- Upright cross wall in the welded frame of a small mobile robot. It ties floor to main deck between the two swing-arm pivots.
- Datum: floor under the middle of the drive axle; x forward, y left, z up, mm.
- Wall plane: x 87.5.
- Floor plate: z 25 to 30. Main deck: z 137 to 145. Both can be slotted.
- A 5 mm rib meets the rear face at y 0; two more meet the front face at y ±67.5.
- Screw heads on the pivot pins come in to y ±77.4, near z 60.
- Three leads a side, 4 to 6 mm thick, cross the plane between y 15 and 60, z 70 and 95. They swing with the arms and must not rub.
- Load: 650 N upwards from each swing arm, its line at y ±195, against weight in the middle; three times that in a jolt.
- Dry indoor use; 200 a year.

The wall must be stiff upright, yet let six moving leads through.

I cut it from 5 mm S235 by laser, a flat plate with no bends. Two 30 mm tabs at top and bottom pass through floor and deck, locate the wall and are welded there.

It ends at y ±75, which leaves 2.4 mm to the pin screws. Each side has a window 52 × 64 mm with 10 mm corners, so the leads have room to swing.

The windows set the strength. At their inner edge the moment is 650 × 185 = 120 N m on about 5,800 mm³, or 21 MPa. If the 28 mm strip below the window took all the shear bending, 650 × 26 = 17 N m on 653 mm³ would add 26 MPa. The sum is 47 MPa, and 141 MPa in the jolt, 60% of the yield of 235. A full 20 mm web stays in the middle, where the centre rib is welded on.

CAD program (CadQuery, mm):

```python
"""Front bulkhead."""

import cadquery as cq

SIDES = (1, -1)  # left, right
SKIRT_Z = 30
FRAME_T = 5
MAIN_DECK_T = 8
TAB = 30
FLOOR_Z = SKIRT_Z - FRAME_T
MAIN_DECK_Z = 137
SHELF_Z = MAIN_DECK_Z + MAIN_DECK_T
FRONT_WALL_X, FRONT_WALL_Y, FRONT_WALL_TABS = 87.5, 75, (-60, 60)  # it ends short of the two pivots
LEAD_WINDOW = (10, 58, 62, 122)


def across(x):
    """A plane across the robot: its sketches are drawn in (y, z)."""
    return cq.Workplane("YZ").workplane(offset=x)


def plate(y0, z0, y1, z1):
    """A piece as thick as the wall, between two corners."""
    return (
        across(FRONT_WALL_X)
        .center((y0 + y1) / 2, (z0 + z1) / 2)
        .rect(abs(y1 - y0), abs(z1 - z0))
        .extrude(FRAME_T / 2, both=True)
    )


wall = plate(-FRONT_WALL_Y, SKIRT_Z, FRONT_WALL_Y, MAIN_DECK_Z)
for at in FRONT_WALL_TABS:
    wall = wall.union(plate(at - TAB / 2, FLOOR_Z, at + TAB / 2, SHELF_Z))

y0, z0, y1, z1 = LEAD_WINDOW
for s in SIDES:
    wall = wall.cut(plate(s * y0, z0, s * y1, z1).edges("|X").fillet(10))  # the motor leads swing in these

result = wall
```
